- Ties a front levelling foot to the base of a floor-standing dough mixer. The foot keeps the machine from rolling.
- Datum: the machine's mid-plane and the front face of its base.
- Base wall: 4 mm mild steel, painted. Its flank leaves the front face 124 mm from the mid-plane and runs outward and back at 30 degrees to that face, as far as 240 mm out.
- Foot: vertical M16 × 2 stud, 226 mm out and 26 mm behind the front face, with a lock nut 24 mm across flats below.
- Load: 1,500 N upward, half the loaded machine, when the floor is uneven.
- Wet, floury floor.
- 1,000 a year, half for the left side and half for the right.

The foot stands 28.5 mm off the flank, so the part is a short cantilever. I make it a flat piece of 12 mm S235, laser-cut, tapped M16, welded to the flank and painted with the frame.

Its long edge follows the flank for 118 mm. Counting only 50 mm of that next to the foot, the stress is 1,500 × 28.5 / (50 × 12² / 6) = 36 MPa. The thickness also gives the stud six turns of thread, which the nut then locks.

The front edge lies level with the base's front face, so nothing sticks out in front to trip on. At least 8 mm of steel is left round the hole. Because the plate is flat and the thread goes right through, the same piece turned over serves the other side.

The model, in OpenSCAD:

```openscad
// Foot tab. x is measured from the machine's mid-plane; y = 0 lies 258 mm behind the base's front face, and y runs to the back.

$fn = 96;

TAB = 12;
FACE_HALF = 124;
FACET_ANGLE = 30;
BASE_HALF = 240;
BASE_FRONT = -258;
FRONT_FOOT = [226, -232];

function facet_y(half, front) = front + (half - FACE_HALF) * tan(FACET_ANGLE);

corner = facet_y(BASE_HALF - 6, BASE_FRONT);
start = FACE_HALF + 8;

linear_extrude(TAB, center = true)
    difference() {
        polygon([
            [start, BASE_FRONT],
            [BASE_HALF - 10, BASE_FRONT],
            [BASE_HALF + 4, BASE_FRONT + 12],
            [BASE_HALF, corner - 6],
            [BASE_HALF - 6, corner],
            [start, facet_y(start, BASE_FRONT)]
        ]);
        translate(FRONT_FOOT)
            circle(d = 16);
    }
```
